- Joins a drone's landing leg to a cross-member under its body.
- Datum: the point where the leg's axis meets the cross-member's level underside.
- The underside is the inside of a channel, 44.8 mm wide between its flanges. It has four 3.4 mm holes, 32 mm apart across the channel and 38 mm along it, centred on the datum. M3 screws come through from above and stand 4 mm proud.
- Leg: carbon tube, 25 mm outside, leaning 14 degrees outward along the channel. It must not turn, and can be replaced.
- At the foot, 457 mm lower and 114 mm further out, a hard landing pushes with 163 N up and 82 N outward. A tip landing adds 43 N m fore and aft.
- Wet grass.
- 300 a year.

The landing comes to 163 x 0.114 + 82 x 0.457 = 56 N m at the flange. Over 38 mm that is 740 N a screw; a tip landing brings the worst M3 to 1.4 kN, which it bears. The flange is 44 x 54 mm. It fits between the channel's sides with 0.8 mm to spare.

I mill the part from 6061, square to the leg, and cut the slanted top face last. This way only that face and its four threads have to be made at 14 degrees. The M3 threads are 6.6 mm deep and stay blind. The finished part is anodised, because bare aluminium corrodes against wet carbon.

The leg sits 55 mm deep in a 25.05 mm bore with a 2 mm wall. Two M3 screws pinch a sawn slit at the mouth, so that a broken leg can be changed. A 3 mm hole takes a spring pin, which keeps the leg from turning. An 18 mm hole runs on through the flange.

CAD program (CadQuery, mm):

```python
"""Leg socket. The origin is the datum; z runs up the leg's axis, 14 degrees off plumb, and y points outward."""

import math
import cadquery as cq

M3_CLEAR = 3.4
TUBE_D = 25
CLAMP_BORE = 25.05
EAR_W, SLIT_W, SLIT_SAW_D = 11, 1.2, 40
DOWEL_D = 3
LEG_SPLAY = 14
LEG_FLANGE, LEG_FLANGE_Z, LEG_SCREW_PITCH, LEG_THREAD = (44, 54), -13, (32, 38), 6.6
LEG_SOCKET_D, LEG_SEAT, LEG_MOUTH, LEG_FILLET, LEG_EAR, LEG_DRAIN_D = 29, -15, -70, 6.5, 24.5, 18
LEG_PINCH_ZS, LEG_PINCH_Y, LEG_EAR_Z, LEG_DOWEL_Z = (-65, -55), -20.5, -50, -54


def polar(r, angle):
    return r * math.cos(math.radians(angle)), r * math.sin(math.radians(angle))


def clamp_body(diameter, reach, blend, height):
    """A ring's outside with the keel for its pinch screws toward -y."""
    keel = cq.Workplane("XY").center(0, -reach / 2).rect(EAR_W, reach).extrude(height)
    return (
        cq.Workplane("XY")
        .circle(diameter / 2)
        .extrude(height)
        .union(keel)
        .edges("|Z")
        .filter(lambda e: abs(abs(e.Center().x) - EAR_W / 2) < 0.01 and e.Center().y > 0.1 - reach)
        .fillet(blend)
    )


def saw_cut(start, end):
    """What the slitting saw sweeps between two of its centres, one above the other."""
    return (
        cq.Workplane("YZ")
        .center((start[0] + end[0]) / 2, (start[1] + end[1]) / 2)
        .slot2D(end[1] - start[1] + SLIT_SAW_D, SLIT_SAW_D, 90)
        .extrude(SLIT_W / 2, both=True)
    )


SLIT_DEPTH = TUBE_D / 2 - 1 + SLIT_SAW_D / 2  # the saw's centre from the tube's axis
LEG_SLIT = ((-SLIT_DEPTH, LEG_MOUTH - 25), (-SLIT_DEPTH, LEG_EAR_Z + 8))
LEG_FLANGE_PLANE = cq.Plane(origin=(0, 0, 0), xDir=(1, 0, 0), normal=(0, *polar(1, 90 - LEG_SPLAY)))  # the channel's level underside

# flange, its top sloping with the channel
half = LEG_FLANGE[1] / 2
rise = half * math.tan(math.radians(LEG_SPLAY))
socket = (
    cq.Workplane("YZ")
    .polyline([(-half, LEG_FLANGE_Z), (half, LEG_FLANGE_Z), (half, -rise), (-half, rise)])
    .close()
    .extrude(LEG_FLANGE[0] / 2, both=True)
    .edges("|Z")
    .fillet(6)
)

# clamp
clamp = clamp_body(LEG_SOCKET_D, LEG_EAR, LEG_FILLET, LEG_FLANGE_Z - LEG_MOUTH)
socket = socket.union(clamp.translate((0, 0, LEG_MOUTH)))

# keel relief between the ear and the flange
keel = -LEG_SOCKET_D / 2 - 0.5
relief = (
    cq.Workplane("YZ")
    .polyline([
        (keel, LEG_EAR_Z + 3),
        (keel, LEG_FLANGE_Z - 10),
        (-LEG_EAR - 2, LEG_FLANGE_Z - 1),
        (-LEG_EAR - 2, LEG_EAR_Z - 2),
    ])
    .close()
    .extrude(LEG_SOCKET_D / 2, both=True)
    .edges("|X")
    .edges(">Y")
    .fillet(5)
)
socket = socket.cut(relief)

# tube bore and drain
mouth = cq.Workplane("XY", origin=(0, 0, LEG_MOUTH))
socket = socket.cut(mouth.circle(CLAMP_BORE / 2).extrude(LEG_SEAT - LEG_MOUTH))
socket = socket.cut(mouth.circle(LEG_DRAIN_D / 2).extrude(-2 * LEG_MOUTH))

# flange screws
socket = socket.cut(
    cq.Workplane(LEG_FLANGE_PLANE).rarray(*LEG_SCREW_PITCH, 2, 2).circle(1.5).extrude(-LEG_THREAD)
)

# pinch screws
for diameter, through in ((3, True), (M3_CLEAR, False)):
    socket = socket.cut(
        cq.Workplane("YZ")
        .pushPoints([(LEG_PINCH_Y, z) for z in LEG_PINCH_ZS])
        .circle(diameter / 2)
        .extrude(EAR_W, both=through)
    )

socket = socket.cut(saw_cut(*LEG_SLIT))

# dowel
socket = socket.cut(
    cq.Workplane("XZ").center(0, LEG_DOWEL_Z).circle(DOWEL_D / 2).extrude(-LEG_SOCKET_D)
)

result = socket
```
